- Holds the lenses of a fixed-focus fluorescence microscope in line and at a fixed distance from the sample.
- Datum: sample plane, distances along the axis.
- Screws into a fixture with an M24 x 1 thread from 5 to 11, whose face is at 11. A glass lies in front, up to 3.5.
- Lens stack: 25 mm diameter, bearing at 23 mm diameter; first bearing ring at 43.8, total length 28.4 between rings. It goes in from the camera end, under an SM1 retaining ring (26.29 x 0.635) 3 mm long.
- A focusing tube with the same SM1 thread enters from the far end, with its inner end at about 81; it needs 12 mm or more of thread and carries a 45 g camera.
- Aperture 0.07, set ahead of the first lens; no stray reflections.
- 15 to 35 °C without refocusing.
- 800 a year.

Centring matters most, so the lens bore, its seat and the SM1 thread are cut in one chucking. Aluminium 6061 keeps the drift small: 44 mm x 23e-6 x 20 K is 0.02 mm. Black anodising absorbs stray light.

The tube runs from 5 to 95. Its bore is 25.1 mm, for 0.1 mm of play on the lenses, and ends in a seat at 43.8 with 23 mm clear. One SM1 thread, from 71 to 95, serves both the retaining ring and the focusing tube, which gets about 14 mm of it.

The aperture is a 2.5 mm hole in a 1 mm web at 17 to 18: 1.25 / 17.5 = 0.07. Being part of the tube, it cannot shift.

Outside, the tube is 30 mm and grows to 35 mm over the lenses and thread, which leaves a 4.4 mm wall there. The nose thread ends in a relief, so the shoulder pulls flat on the fixture. Two 4 mm holes take a pin spanner.

The part in OpenSCAD (millimetres):

```openscad
// Optic tube.

$fn = 96;

FIXTURE_HALF = 11;
LENS_D = 25;
CLEAR_D = 23;
THROAT_D = 19;
SPACER_L = 6;
FILTER_T = 3.5;
STOP_D = 2.5;  // aperture 0.07: it flattens the field, keeps the chamber's depth sharp and bars the lamps' direct light
STOP_ZS = [17, 18];
OBJECTIVE = [22.88, 176.86, 10.8];  // radius of crown and flint, thickness
TUBE_LENS = [38.55, 156.09, 7.8];
NOSE_THREAD = [24, 1];
RING_THREAD = [26.29, 0.635];
TUBE_START = 5;
TUBE_STEP = 40;
TUBE_END = 95;
TUBE_DS = [30, 35];
LENS_SEAT = 43.8;
SPANNER_Z = 30;
SPANNER_HOLE = [4, 2.5];  // diameter, depth
eps = 0.01;

function sag(radius, d = CLEAR_D) = radius - sqrt(radius^2 - d^2 / 4);

// A round piece along z, from the diameter and height of each corner of its section.
module turned(steps) {
    rotate_extrude()
        polygon([for (s = steps) [s[0] / 2, s[1]]]);
}

OBJECTIVE_Z = LENS_SEAT - sag(OBJECTIVE[1]);
SPACER_Z = OBJECTIVE_Z + OBJECTIVE[2] - sag(OBJECTIVE[0]);
FILTER_Z = SPACER_Z + SPACER_L;
TUBE_LENS_Z = FILTER_Z + FILTER_T + SPACER_L - sag(TUBE_LENS[0]) + TUBE_LENS[2];
RING_Z = TUBE_LENS_Z - sag(TUBE_LENS[1]);
RING_THREAD_Z = round(RING_Z) - 1;

TUBE_OUTSIDE = [
    [NOSE_THREAD[0] - 1.6, TUBE_START],
    [NOSE_THREAD[0], TUBE_START + 0.8],
    [NOSE_THREAD[0], FIXTURE_HALF - 2],
    [NOSE_THREAD[0] - 1.5, FIXTURE_HALF - 2],
    [NOSE_THREAD[0] - 1.5, FIXTURE_HALF],
    [TUBE_DS[0], FIXTURE_HALF],
    [TUBE_DS[0], TUBE_STEP],
    [TUBE_DS[1], TUBE_STEP + 2.5],
    [TUBE_DS[1], TUBE_END - 0.5],
    [TUBE_DS[1] - 1, TUBE_END]
];

function tube_inside(thread_d = RING_THREAD[0]) =
    let (bore = LENS_D + 0.1) [
        [RING_THREAD[0] + 0.3, TUBE_END],
        [thread_d, TUBE_END - (RING_THREAD[0] + 0.3 - thread_d) / 2],
        [thread_d, RING_THREAD_Z],
        [bore, RING_THREAD_Z],
        [bore, LENS_SEAT],
        [CLEAR_D, LENS_SEAT],
        [CLEAR_D, LENS_SEAT - 2],
        [THROAT_D, LENS_SEAT - 2]
    ];

module tube() {
    stop = [
        [THROAT_D, STOP_ZS[1]],
        [STOP_D, STOP_ZS[1]],
        [STOP_D, STOP_ZS[0]],
        [THROAT_D, STOP_ZS[0]]
    ];
    difference() {
        turned(concat(TUBE_OUTSIDE, tube_inside(), stop, [[THROAT_D, TUBE_START]]));
        for (turn = [0, 180])  // for a pin spanner
            rotate([0, 0, turn])
                translate([TUBE_DS[0] / 2 - SPANNER_HOLE[1], 0, SPANNER_Z])
                    rotate([0, 90, 0])
                        cylinder(d = SPANNER_HOLE[0], h = SPANNER_HOLE[1] + eps);
    }
}

tube();
```
